A toy's wheel is driven through a worm that cannot be turned backward, so something between axle and wheel must give way when a child pushes the toy. This part is pressed on a knurl of a 1.5 mm steel axle that runs right through it. The wheel around it is nylon and turns on it with a 3.1 mm bore; its inner face has an octagonal pocket, 7.6 mm across flats and 1.8 mm deep, in which the wheel's own 4.6 mm hub begins 0.95 mm below the face. Axle bearings leave 3.8 mm of length, and the wheel, 3 mm wide, stands midway between them. It must pass on 2.7 mN m from the motor and slip below 10 mN m, in both directions, many times and without wear that shows. Two go into each of 200,000 toys a year.

Springs and bearing are made as one acetal moulding, since acetal flexes repeatedly and slides well on nylon. A sleeve 2.9 mm across and 3.5 mm long grips the axle with a 1.42 mm bore and carries the wheel. As moulded it has 0.2 mm of play; the axle's 0.08 mm of interference swells it by about 0.05 mm, which leaves about 0.15 mm.

From the sleeve one spoke, 0.8 mm thick, passes over the wheel's hub to two curved arms. These end in noses of 1 mm radius, 112.5° either side of the spoke, so both rest in corners of the octagon at once. The arms are symmetrical and slip alike both ways.

To pass a flat, a nose moves in by 0.33 mm. Taken as a straight spring 5.4 mm long and 0.8 mm thick, an arm strains by 1.5 × 0.8 × 0.33 / 5.4² = 1.4 %. The gap to the hub is 0.5 mm, so the arm never touches it. I expect slip at 4 to 9 mN m, which needs a test.

The model, in CadQuery:

```python
"""Clutch. A sleeve for the axle's knurl, on which the wheel can turn, and a spoke with two springy arms that end in noses.
z runs along the axle from the middle of the wheel's width; the wheel's inner face, where the pocket opens, is at z = -1.5."""

import math
import cadquery as cq

TYRE_W = 3
HUB_L = 3.5
AXLE_D = 1.5
AXLE_GRIP = 0.08
SLEEVE_D = 2.9
CLUTCH_FLATS = 8
CLUTCH_POCKET = 7.6
CLUTCH_SPOKE, CLUTCH_ARM_R, CLUTCH_ARM_T, CLUTCH_W = (1.8, 0.8), 3.2, 0.8, 1.6
NOSE_R, NOSE_ANGLE, NOSE_PRELOAD = 1, 112.5, 0.1  # the angle is from the spoke
CLUTCH_Z = 0.05 - TYRE_W / 2


def pin(d, length):
    return cq.Workplane("XY").circle(d / 2).extrude(length).faces("<Z or >Z").edges().chamfer(d / 10)


nose = (CLUTCH_POCKET / 2 - NOSE_R) / math.cos(math.pi / CLUTCH_FLATS) + NOSE_PRELOAD
inner, outer = CLUTCH_ARM_R - CLUTCH_ARM_T / 2, CLUTCH_ARM_R + CLUTCH_ARM_T / 2
c, s = math.cos(math.radians(NOSE_ANGLE)), math.sin(math.radians(NOSE_ANGLE))
base = cq.Workplane("XY", origin=(0, 0, CLUTCH_Z))

arms = (
    base.lineTo(outer * c, -outer * s)
    .threePointArc((outer, 0), (outer * c, outer * s))
    .close()
    .extrude(CLUTCH_W)
)
noses = base.pushPoints([(nose * c, -nose * s), (nose * c, nose * s)]).circle(NOSE_R).extrude(CLUTCH_W)
arms = arms.union(noses).cut(base.circle(inner).extrude(CLUTCH_W))

spoke = base.center(CLUTCH_ARM_R / 2, 0).rect(CLUTCH_ARM_R, CLUTCH_SPOKE[0]).extrude(CLUTCH_SPOKE[1])

clutch = (
    arms.union(spoke)
    .union(pin(SLEEVE_D, HUB_L).translate((0, 0, -HUB_L / 2)))
    .cut(cq.Workplane("XY").circle((AXLE_D - AXLE_GRIP) / 2).extrude(HUB_L, both=True))
)
# The chamfer at the mouth of the hole
clutch = clutch.faces(">Z").edges(cq.selectors.RadiusNthSelector(0)).chamfer(0.15)

result = clutch
```
